In a three-axis camera gimbal, this arm hangs from the pan motor and carries the roll motor. Datum: where the upright pan axis and the level roll axis cross; x forward, z up.

The pan motor's turning face looks down at z = 73. The roll motor's fixed face looks back at x = -63. Both motors are 42 mm across, with three M3 threads on a 25 mm circle and a 10 mm bore for the camera's harness. The harness, 1.6 mm thick, must run protected from one bore to the other and be easy to lay in. Glued caps, 42 mm across and 1.5 mm thick, close the arm's ends over the screws and the harness.

Within 25 mm of the plane through both axes, and behind x = 25, camera and yoke sweep the space ahead of x = -57 up to z = 50, and up to z = 56 near the pan axis. Farther out they reach z = 70. About 0.8 kg hangs on the arm, and landings reach 3 g. Any flex shows in the picture. 5,000 a year.

The arm has to pass behind the moving camera, stay stiff and hide a harness. A die-cast channel in A380 does all three in one piece.

The bar is 11 mm by 26 mm, with 2.1 mm walls that thin to 1.6 mm at the open edge, and turns from the top to the back round a 32 mm bend. That keeps it out of the camera's sweep. It is open on one side, so the harness is simply laid in and the channel's core can draw out there; the die parts along the bar's middle. The open channel alone wouldn't hold the harness in, so a dab of neutral-cure silicone at each end of the bend fixes it to the channel's floor, where it lies 22 mm below the open edge. The dabs go in through a long nozzle once the harness is laid. The silicone is an alkoxy grade, because neutral cures that give off oxime can corrode the harness's copper.

Each end is a cup, 42 mm across like its motor and 14 mm deep, with a 4 mm floor for the screws. Slides form the cups. A 3 g landing puts 24 N on the arm, about 100 mm ahead of its back limb. That 2.4 N m causes only a few MPa, so stiffness and castable walls set the section.

Under each motor a 34 mm pad stands 1 mm proud. Both pads are milled in one set-up, because their squareness is that of the two axes.

The part in CadQuery (millimetres):

```python
"""Pan arm. A die-cast channel that curves from under the pan motor to behind the roll motor, whose axis is x.

Drawn lying down, about the brief's datum: x is forward, y is up (the brief's z), and z points to the right.
"""

from math import radians, tan
import cadquery as cq

CLEAR = {3: 3.4, 4: 4.5}
DRAFT = 1
CORE_DRAFT = 1.4
RAIL_Z = 167
CLAMP_DROP = 17
DAMPER_H = 16
DAMPER_PIN_L = 25
DAMPER_WASHER_T = 1
DAMPER_PIN_Z = RAIL_Z - CLAMP_DROP - DAMPER_PIN_L
TRAY_Z = DAMPER_PIN_Z + DAMPER_WASHER_T + DAMPER_H
GIMBAL_Z = 47
TILT_X = 31
GIMBAL_MOTOR_D, GIMBAL_MOTOR_H, GIMBAL_BOLT_R, GIMBAL_BORE = 42, 22, 12.5, 10
CUP_H = 14
CUP_FLOOR = 4
CUP_WALL = 1.8
CUP_PAD_D = 34
CUP_PAD_H = 1
PAN_ARM_W = 11
PAN_ARM_H = 26
ARM_WALL = 2.1
ARM_CORNER = 3.5
PAN_BEND_R = 32
TRUNNION_X = 46
YOKE_GAP = 2 * (TRUNNION_X + GIMBAL_MOTOR_H)
PAN_ARM_X = TILT_X - YOKE_GAP / 2 - CUP_FLOOR - GIMBAL_MOTOR_H
PAN_ARM_TOP = TRAY_Z - GIMBAL_MOTOR_H - GIMBAL_Z


def slope(height, angle=DRAFT):
    return height * tan(radians(angle))


PAN_ARM_SEATS = [
    cq.Plane((0, PAN_ARM_TOP, 0), (1, 0, 0), (0, -1, 0)),
    cq.Plane((PAN_ARM_X, 0, 0), (0, -1, 0), (-1, 0, 0)),
]


def symmetric(*corners):
    """An outline through these corners and their mirror images in the x axis."""
    points = [(x, -y) for x, y in corners] + list(reversed(corners))
    return cq.Sketch().polygon(points + points[:1])


def spin(*corners):
    """Revolves a profile of (radius, z) corners about z."""
    return cq.Workplane("XZ").polyline(corners).close().revolve(360, (0, 0), (0, 1))


def seated(body, seat):
    return cq.Workplane(obj=body.val().moved(cq.Location(seat)))


def pan_arm_sweep(section, short):
    """Sweeps a section from the pan motor's cup round to the roll motor's, ending so far short of their axes."""
    top, back = PAN_ARM_TOP - CUP_H + PAN_ARM_W / 2 + 0.5, PAN_ARM_X - CUP_H + PAN_ARM_W / 2 + 0.5
    path = (
        cq.Workplane("XY")
        .moveTo(-short, top)
        .lineTo(back + PAN_BEND_R, top)
        .tangentArcPoint((back, top - PAN_BEND_R), relative=False)
        .lineTo(back, short)
    )
    start = cq.Plane((-short, top, 0), (0, 0, 1), (-1, 0, 0))
    return cq.Workplane(start).placeSketch(section).sweep(path)


def gimbal_arm(width, height):
    """A bar along a path in the parting plane, with draft and a rounded back."""
    w, edge = width / 2, width / 2 - slope(height / 2)
    section = (
        symmetric((-height / 2, edge), (0, w), (height / 2, edge))
        .vertices("<X").fillet(ARM_CORNER).reset()
        .vertices(">X").fillet(0.5).reset()
    )
    return pan_arm_sweep(section, GIMBAL_BOLT_R)


def harness_channel(width, height):
    """The channel that hollows such a bar, open toward +z. Two dabs of silicone hold the harness on its floor."""
    w, floor = width / 2 - ARM_WALL, ARM_WALL - height / 2
    section = (
        symmetric((floor, w + slope(floor, CORE_DRAFT)), (height, w + slope(height, CORE_DRAFT)))
        .vertices("<X").fillet(ARM_CORNER - ARM_WALL).reset()
    )
    return pan_arm_sweep(section, CUP_PAD_D / 2 - 1)


def cup(seat):
    """The round end of an arm, with a raised pad for its motor."""
    r, pad = GIMBAL_MOTOR_D / 2, CUP_PAD_D / 2
    return seated(spin((0, 0), (pad, 0), (r, CUP_PAD_H), (r, CUP_H), (0, CUP_H)), seat)


def cup_room(seat):
    """The hollow of a cup."""
    r = GIMBAL_MOTOR_D / 2 - CUP_WALL
    room = spin((0, CUP_FLOOR), (r - slope(CUP_H - CUP_FLOOR, 3), CUP_FLOOR), (r, CUP_H), (0, CUP_H))
    return seated(room.faces("<Z").edges().fillet(1.5), seat)


def motor_holes(seat, wall):
    """The holes that a gimbal motor needs: three screws and the cable way."""
    return (
        cq.Workplane(seat)
        .circle(GIMBAL_BORE / 2)
        .polarArray(GIMBAL_BOLT_R, 0, 360, 3)
        .circle(CLEAR[3] / 2)
        .extrude(wall)
    )


part = gimbal_arm(PAN_ARM_W, PAN_ARM_H)
for seat in PAN_ARM_SEATS:
    part = part.union(cup(seat))
for seat in PAN_ARM_SEATS:
    part = part.cut(cup_room(seat))
part = part.cut(harness_channel(PAN_ARM_W, PAN_ARM_H))
for seat in PAN_ARM_SEATS:
    part = part.cut(motor_holes(seat, CUP_FLOOR))

result = part
```
